- Joins a robot gripper's body to the arm's wrist. It is bolted to the wrist first, and then the body is attached from the sides.
- Datum: the body's top rim is z = 0, with z up to the robot and the tool axis at the centre.
- Wrist: ISO 9409-1-50-4-M6. Flange 63 mm across, centring recess 31.5 mm, four M6 threads on a 50 mm circle at 45 degrees, one 6 mm pin on that circle at +y.
- Body: 80 mm across, with a round recess of 76 mm inside its rim. A lid closes the recess at z = -1.5.
- The body has flat notches at x = ±32, running down to z = -15. Each has two M4 threads along x, at y = ±10.5, z = -7.5.
- Load: 6.5 N m of bending in any attitude, from payload and gripper.
- Keep within 80 mm across and 10 mm above the rim.
- Indoors, with splashes. 500 a year.

The wrist screws must be tightened from below before the body arrives, so their heads go inside the cap. Bores of 11 × 4.4 mm sink low M6 heads and leave 2.9 mm of metal under them.

I turn the cap from 6061, mill away the rim between two lugs, and anodise it. The lugs straddle the body's notches with 0.03 mm a side. They end 0.1 mm short of the notch floors, so the cap seats on the rim and not on its lugs. Across 64 mm, 6.5 N m is only about 100 N a lug; bending the other way puts about 155 N on each of the four screws.

A 1.3 mm pilot centres the cap in the body and stays 0.2 mm off the lid. On top, a recess of 63.2 × 2.5 mm takes the wrist flange round a 31.46 mm centring spigot. A 34 mm pocket underneath saves weight. The robot face is thinnest, at 2.3 mm, in the ring between that pocket and the recess.

The model, in build123d:

```python
"""Flange cap."""

import math
from functools import cache
from build123d import *

CLEAR = {2: 2.2, 2.5: 2.9, 3: 3.4, 4: 4.5, 6: 6.6}
LEAD_IN = 0.4
PILOT_PLAY = 0.04  # on the diameter, off the spigot; twice that between cap and housing
BASE_R = 54
BODY_R = 40
LUG_X, LUG_H, LUG_CHAMFER = 32, 15, 0.8
LUG_SCREW_Y, LUG_SEAT_X, LUG_RECESS_D = 10.5, 35.5, 10.5
RECESS_R = 38
CAP_T, CAP_EDGE_R, LUG_PLAY, LUG_GAP = 8.5, 1, 0.03, 0.1
CAP_PILOT_W, CAP_PILOT_H = 51, 1.3
WRIST_D, WRIST_DEPTH, CENTRING_D, FLANGE_PCD, FLANGE_PIN_D = 63.2, 2.5, 31.5 - PILOT_PLAY, 50, 6
FLANGE_BORE_D, FLANGE_BORE_H = 11, 4.4  # for DIN 7984 M6 heads
CAP_POCKET_D, CAP_POCKET_H = 34, 5
UP = (Align.CENTER, Align.CENTER, Align.MIN)
CUT, KEEP = Mode.SUBTRACT, Mode.INTERSECT
FLIP = Rot(0, 180, 0)


def on_circle(pcd, count, start):
    """Evenly spaced points on a pitch circle."""
    turns = [math.radians(start + 360 * k / count) for k in range(count)]
    return [(pcd / 2 * math.cos(a), pcd / 2 * math.sin(a)) for a in turns]


FLANGE_HOLES = on_circle(FLANGE_PCD, 4, 45)
FLANGE_PIN = (0, FLANGE_PCD / 2)


def facing_down(points, z):
    return [Pos(x, y, z) * FLIP for x, y in points]


def facing_out(x, y, z):
    """Two places on each of the two lugs, facing out along x."""
    return [Rot(0, 0, turn) * Pos(x, side * y, z) * Rot(0, 90, 0) for turn in (0, 180) for side in (-1, 1)]


def rim(builder, d, z):
    """The round edges of that diameter at that height."""
    return [e for e in builder.edges().filter_by(GeomType.CIRCLE) if abs(e.radius - d / 2) < 1e-3 and abs(e.arc_center.Z - z) < 1e-3]


def flatted(d, across):
    """A circle with two flats, square to x."""
    with BuildSketch() as outline:
        Circle(d / 2)
        Rectangle(across, d + 2, mode=KEEP)
    return outline.sketch


@cache
def make_flange_cap():
    inner, end = LUG_X + LUG_PLAY, LUG_GAP - LUG_H
    with BuildPart() as cap:
        Cylinder(BODY_R, CAP_T, align=UP)
        with BuildSketch(Plane.XZ):
            Polygon((inner, 0), (inner, end + LUG_CHAMFER), (inner + LUG_CHAMFER, end), (BASE_R, end), (BASE_R, 0), align=None)
            mirror(about=Plane.YZ)
        extrude(amount=BODY_R, both=True)
        Cylinder(BODY_R, 2 * LUG_H, mode=KEEP)
        fillet(rim(cap, 2 * BODY_R, CAP_T), CAP_EDGE_R)
        # Pilot that enters the housing
        extrude(flatted(2 * (RECESS_R - PILOT_PLAY), CAP_PILOT_W), -CAP_PILOT_H)
        chamfer(cap.edges(Select.LAST).group_by(Axis.Z)[0], LEAD_IN)
        with Locations((0, 0, -CAP_PILOT_H)):
            Cylinder(CAP_POCKET_D / 2, CAP_POCKET_H, align=UP, mode=CUT)
        # Robot face
        with BuildSketch(Plane.XY.offset(CAP_T)):
            Circle(WRIST_D / 2)
            Circle(CENTRING_D / 2, mode=CUT)
        extrude(amount=-WRIST_DEPTH, mode=CUT)
        chamfer(rim(cap, WRIST_D, CAP_T) + rim(cap, CENTRING_D, CAP_T), LEAD_IN)
        with Locations(facing_down(FLANGE_HOLES, -CAP_PILOT_H)):
            CounterBoreHole(CLEAR[6] / 2, FLANGE_BORE_D / 2, FLANGE_BORE_H)
        with Locations(FLANGE_PIN):
            Hole(FLANGE_PIN_D / 2)
        with Locations(facing_out(BODY_R, LUG_SCREW_Y, -LUG_H / 2)):
            CounterBoreHole(CLEAR[4] / 2, LUG_RECESS_D / 2, BODY_R - LUG_SEAT_X, BODY_R - LUG_X)
    return cap.part


result = make_flange_cap()
```
